- Hollow shaft of a robot joint's motor, turning at up to 3600 rpm with about 2 N m. A 17 mm cable tube passes through it and turns only with the joint's output, at up to 30 rpm.
- Positions in mm from the front face of the front bearing, positive to the rear.
- Bearings, 30 mm bore: 0 to 7, and 34.8 to 41.8. The rear one takes the thrust.
- Magnet rotor: 51 mm bore, 11.5 to 31.5, bonded.
- Gear's wave generator: -9.5 to 0, bore 28 mm with two flats 26 apart. It pulls or pushes with about 120 N.
- Grease seal for a 25 mm shaft: -19.7 to -14.7. Nothing may pass -19.7.
- Brake hub: 41.8 to 47.3, same bore and flats as the wave generator.
- Encoder ring: M24 x 0.75 thread from 47.3; it clamps the brake hub. Free length ends at 51.8.
- 1500 a year.

Two newton metres is little for a shaft this thick; the cable tube sets its size. An 18 mm bore clears the tube, and the diameters step up from there so that every piece slides on from its own end. From the front they are 25 mm for the seal, 28 for the wave generator and 30 for the bearing. Behind the rotor come 30, 28 and the M24 thread.

I turn it from 42CrMo4, harden the nose so that the seal's lip doesn't wear a groove, and grind nose and bearing seats. The seats are 30.01 mm for a light press.

The seal goes on lip first and out of sight, so the nose begins with a smooth cone from 22.5 to 25 mm, 2.2 mm long. A plain 0.5 mm chamfer would start at 24 mm, where a 25 mm seal wants 22.5 or less, and the lip could fold or tear. The cone ends at -17, clear of where the lip runs.

The rotor's hub is 50.95 mm across, which leaves a 0.025 mm bond line, and a thin collar stops the rotor at the front. Shoulders 32.6 mm across locate both bearings.

Two milled flats, 26 mm apart, drive the wave generator in front and the brake hub behind. A groove 1.6 mm wide takes a standard 28 mm circlip against the gear's pull.

The part in OpenSCAD (millimetres):

```openscad
// Large motor shaft. z = 0 lies 51 mm in front of the front bearing's front face, and +z runs to the rear.

$fn = 96;
eps = 0.01;

bond = 0.025;  // bond line of retaining compound
lead_in = 0.5;

cup_z = 19;  // strain wave set 25
boss_t = 5.3;
nut_t = 7;
nose = 12.5;
nose_tip = 11.25;
nose_cone = 2.2;  // the cone leads the seal's lip onto the nose
spline_t = 10;
web_z = 51;
stack_z = 64.5;  // frameless motor 85 x 16
stack = 16;
rotor_bore = 25.5;
ball_in = 15;  // bearings 6806
ball_t = 7;
shaft_bore = 9;
journal = 14;
flats = 26;
ring_m = 24;
steady_t = 4;  // the tube runs in a bearing 6703
clip_t = 1.5;  // circlip DIN 471 28 x 1.5
clip_groove = 13.3;
clip_edge = 2.4;
plate_z = 94;
brake_t = 14;

lip_t = 1.2;
shaft_pitch = 0.75;

spline_z = web_z - spline_t;
wave_z = spline_z + 0.5;  // wave generator
clip_z = wave_z - clip_t - 0.1;  // its circlip's groove
nut_z = cup_z + boss_t + nut_t;  // floor of the shaft seal's seat
rotor_z = stack_z - 2;
rotor_t = stack + 4;
back_z = plate_z - lip_t - ball_t;  // the rear one locates the shaft
hub_top = plate_z + 4.3;  // of the brake's hub
ring_z = plate_z + brake_t + 0.5;
steady_z = ring_z - 0.7 - steady_t;

// From and to of the front and the rear journal.
front = clip_z - clip_edge;
front_stop = web_z + 0.3;
rear_stop = back_z + ball_t - 0.3;
rear = hub_top - 2 * shaft_pitch;

// The nose, on which the seal runs, and the end of the encoder ring's thread.
tip = nut_z + 0.5;
end = steady_z - 1.3;

function toward(from, to, distance) = from + (to - from) * distance / norm(to - from);

// A half section from its corners [r, z]; a third number chamfers that corner.
function eased(corners) =
    let (n = len(corners))
    [for (k = [0 : n - 1])
        let (c = corners[k], p = [c[0], c[1]])
        each len(c) == 2 ? [p] :
            [for (other = [corners[(k + n - 1) % n], corners[(k + 1) % n]])
                toward(p, [other[0], other[1]], c[2])]];

module motor_shaft_section() {
    seat = ball_in + 0.005;  // bearing seats k5
    shoulder = ball_in + 1.3;
    hub = rotor_bore - bond;
    collar = rotor_z - 0.8;
    rotor_top = rotor_z + rotor_t;

    polygon(eased([
        [shaft_bore, tip],
        [nose_tip, tip],
        [nose, tip + nose_cone],
        [nose, front],
        [journal, front, 0.2],
        [journal, front_stop],
        [seat, front_stop, 0.3],
        [seat, web_z + ball_t],
        [shoulder, web_z + ball_t],
        [shoulder, collar],
        [hub + 1.3, collar, 0.3],
        [hub + 1.3, rotor_z],
        [hub, rotor_z],
        [hub, rotor_top, lead_in],
        [shoulder, rotor_top],
        [shoulder, back_z],
        [seat, back_z],
        [seat, rear_stop, 0.3],
        [journal, rear_stop],
        [journal, rear - lead_in],
        [ring_m / 2, rear],
        [ring_m / 2, end, lead_in],
        [shaft_bore, end, 0.3]
    ]));
}

module clip_groove_cut() {
    rotate_extrude()
        translate([clip_groove, clip_z])
            square([journal + 1 - clip_groove, wave_z - clip_z]);
}

module flats_cut(low, high) {
    for (side = [0, 1])
        mirror([0, side, 0])
            translate([-journal, flats / 2, low])
                cube([2 * journal, 4, high - low]);
}

difference() {
    rotate_extrude() motor_shaft_section();
    clip_groove_cut();
    flats_cut(front - eps, front_stop);
    flats_cut(rear_stop, rear);
}
```
